Needed 3,000 times a year, this rotor compresses gas in the second stage of a vane pump at 1,400 r/min and turns a small oil impeller in front of it. In mm along the shaft from the middle plate's face, a Ø22 bearing lies from −10 to 0, a Ø50 chamber, centred 3.5 below the shaft, from 0 to 18, a Ø18 bearing from 18 to 29 and a lip seal from 29 to 36; the impeller, 1.5 thick and 50 across, has a Ø8.1 hole with flats 6.6 apart and an M4 screw with a Ø9 washer, and must clear a fixed screw head that reaches 49. A drive tongue 6.4 thick and 13 wide enters the inner end by up to 6.5 with at most 1.2 N m, two vanes 6.44 thick and 17.9 wide slide across the body, the gap at the chamber's top is 0.03, and gas pushes sideways with 77 N.

Torque comes in at one end and only the impeller hangs on the other, so the front end can be slim. I turn the rotor in one piece from quenched and tempered 42CrMo4, harden it under the seal and grind it. In a plain corner between the body and a journal, a grinding wheel leaves a radius of about 0.2 mm, and the clearances have room for less than 0.1 mm before it rides on the bearing's edge. So each of the two corners has an undercut 2 mm wide, 0.3 mm deep in the journal and 0.2 mm deep in the body's face, where it reaches 1 mm out from the journal. This leaves 7.5 mm of journal in the inner bearing and 9 mm in the front one, and even if one of them took all 77 N, it would bear less than 0.5 N/mm².

The body is 42.94 mm in diameter, which leaves the 0.03 mm gap, and 17.94 mm long for 0.06 mm of end play. The vane slot, 6.5 mm wide, is a window between unsplit journals. A blind socket in the inner journal takes the tongue.

The 18 mm journal runs 2 mm past the seal, so its lead-in taper lies outside the lip. A 12 mm stub then carries the impeller to 50.4 mm, about 1.4 mm clear of the fixed screw head.

A tang with flats 6.4 mm apart turns the impeller, so the M4 screw needn't do it by friction. The tang is 1.3 mm long in a 1.5 mm plate, which makes the screw clamp the plate and not the tang.

CAD program (CadQuery, mm):

```python
"""Low rotor."""

import cadquery as cq

PITCH = {3: 0.5, 4: 0.7, 5: 0.8, 6: 1}  # ISO 261 coarse
THREAD_DEPTH = {4: 9, 6: 14}
RUN = 0.03
LEAD = 0.5  # lead-in chamfer
BORE_D, OFFSET, SEAL_GAP, END_PLAY = 50, 3.5, 0.03, 0.06
ROTOR_D = BORE_D - 2 * (OFFSET + SEAL_GAP)
LOW_T = 18
COVER_T = 18
JOURNAL_D = 18
INNER_D, INNER_L, LINK_SLOT = 22, 10, 18  # the journal in the middle plate, and the socket in its end
TONGUE_L = 6.5
SLOT = 6.5
SLOT_RELIEF = 0.2
UNDERCUT = 2, 0.3, 0.2, 1  # along the journal, into it, into the body's face, and out along the face
STUB_D, STUB_L, TANG_D, TANG_FLATS, TANG_L = 12, 14.5, 8, 6.5, 1.3
UP = (True, True, False)


def half_section(points):
    """The face between the z axis and an outline of (r, z)."""
    ends = [(0, z) for r, z in (points[-1], points[0]) if r]
    return cq.Workplane("XZ").polyline([*points, *ends]).close()


def tapped(d, z, depth=None):
    depth = depth or THREAD_DEPTH[d]
    top = cq.Workplane("XY", origin=(0, 0, z))
    thread = top.circle(d / 2).extrude(-depth)
    drill = top.circle((d - PITCH[d]) / 2).extrude(-(depth + 3 * PITCH[d]))
    return thread.union(drill)


def shaft(start, *steps):
    """The outline of a stepped shaft, from (diameter, end) of each step, with a lead-in at each end."""
    points = []
    for d, end in steps:
        points += [(d / 2, start), (d / 2, end)]
        start = end
    (r0, z0), (r1, z1) = points[0], points[-1]
    return [(r0 - LEAD, z0), (r0, z0 + LEAD), *points[1:-1], (r1, z1 - LEAD), (r1 - LEAD, z1)]


LOW_W = LOW_T - END_PLAY
LOW_STEPS = [(INNER_D - RUN, 0), (ROTOR_D, LOW_W), (JOURNAL_D - RUN, LOW_W + COVER_T + 2),
             (STUB_D, LOW_W + COVER_T + STUB_L), (TANG_D - 0.1, LOW_W + COVER_T + STUB_L + TANG_L)]


def undercut(corner, way):
    """Room for the grinding wheel's edge, from a journal that points along z by way to the body's face."""
    r, z = corner
    length, depth, face_depth, reach = UNDERCUT
    return [(r, z + way * length), (r - depth, z + way * length), (r - depth, z - way * face_depth),
            (r + reach, z - way * face_depth), (r + reach, z)]


def rotor_outline(steps):
    points = shaft(-INNER_L, *steps)
    r, z = points[6]
    return [*points[:2], *undercut(points[2], -1), *points[3:5], *reversed(undercut(points[5], 1)),
            (r, z - 1.5), (r - 0.8, z), *points[7:]]  # lead-in for the bearing and the seal's lip


def link_socket():
    return cq.Workplane("XY", origin=(0, 0, -INNER_L)).slot2D(LINK_SLOT, SLOT, 90).extrude(TONGUE_L)


def rotor(steps):
    slot = (
        cq.Workplane("XY", origin=(0, 0, -SLOT_RELIEF))
        .box(SLOT, BORE_D, steps[1][1] + 2 * SLOT_RELIEF, centered=UP)
    )
    return (
        half_section(rotor_outline(steps))
        .revolve(360, (0, 0, 0), (0, 1, 0))
        .cut(slot)
        .cut(link_socket())
    )


top = LOW_STEPS[-1][1]
flats = (
    cq.Workplane("XY", origin=(0, 0, top))
    .pushPoints([(-(TANG_FLATS + 3.9) / 2, 0), ((TANG_FLATS + 3.9) / 2, 0)])
    .rect(4, TANG_D)
    .extrude(-TANG_L)
)
low = rotor(LOW_STEPS).cut(tapped(4, top)).cut(flats)

result = low
```
